A foot pedal on a mobile X-ray stand draws two Bowden cables to the wheel brakes. This part holds the end of one cable's sheath while a crank below pulls the wire down.

- Datum: midway between two M8 screws, 32 mm apart along x, on top of a bearing block 50 mm long (x) and 15 mm wide (y). The screws pass down through the block and may clamp this part too.
- The sheath ends in an M6 adjuster, upright, at x = -14, y = -26 mm.
- Load: 300 N from a foot at 80 mm, on a 15 mm crank, with the other cable slack: 1.6 kN downward at the adjuster.
- The crank swings to within 3 mm below the block's top face.
- The other side of the stand is a mirror image; one part for both is preferred.
- 240 a year, indoors, wet cleaning.

The sheath pushes down 26 mm from the screw line, and the crank leaves only 3 mm underneath, so nothing can hang below the block's top. A flat plate does the job: 8 mm S235, laser-cut, then drilled in a jig and zinc plated.

The plate overhangs the block's edge by 18.5 mm to the cable. There it is 56 mm wide, but the cable lies 14 mm off the middle. Spreading at 45°, its load reaches only 32.5 mm of that width, so 1,600 x 18.5 / (32.5 x 8² / 6) is about 85 MPa, against a yield point of 235 MPa. The thickness also gives the M6 adjuster 8 mm of thread. Two 9 mm holes take the block's own M8 screws, so it needs no fasteners of its own. One side slants back from the cable to the far screw, since no load passes through that corner.

With no bend and no countersink, the plate works either way up. Turned over, it fits the other side of the stand.

The model, in CadQuery:

```python
"""Cable stop. The origin lies at mid-thickness, 4 mm above the block's top face."""

import cadquery as cq

PEDAL_AT = (240, 112)
PEDAL_BLOCK_Y = 215
PEDAL_BLOCK = (50, 15, 70)
CRANK_T = 12
CABLE_PIN_R = 15
CABLE_STOP_T = 8

CLEARANCE = {3: 3.4, 4: 4.5, 5: 5.5, 6: 6.6, 8: 9, 10: 11}
CRANK_Y = PEDAL_BLOCK_Y - PEDAL_BLOCK[1] / 2 - 0.5 - CRANK_T / 2
PEDAL_BOLT = 16
BOWDEN_AT = (PEDAL_AT[0] - CABLE_PIN_R + 1, CRANK_Y - CRANK_T)

half, wide, x, y = PEDAL_BOLT + 12, 12, BOWDEN_AT[0] - PEDAL_AT[0], BOWDEN_AT[1] - PEDAL_BLOCK_Y
plate = (
    cq.Workplane("XY")
    .polyline([(-half, y - 10), (x + 11, y - 10), (half, -wide), (half, wide), (-half, wide)])
    .close()
    .extrude(CABLE_STOP_T / 2, both=True)
    .edges("|Z")
    .fillet(4)
    .faces(">Z")
    .workplane(origin=(0, 0, 0))
    .pushPoints([(x, y)])
    .hole(6)
    .faces(">Z")
    .workplane(origin=(0, 0, 0))
    .pushPoints([(-PEDAL_BOLT, 0), (PEDAL_BOLT, 0)])
    .hole(CLEARANCE[8])
)

result = plate
```
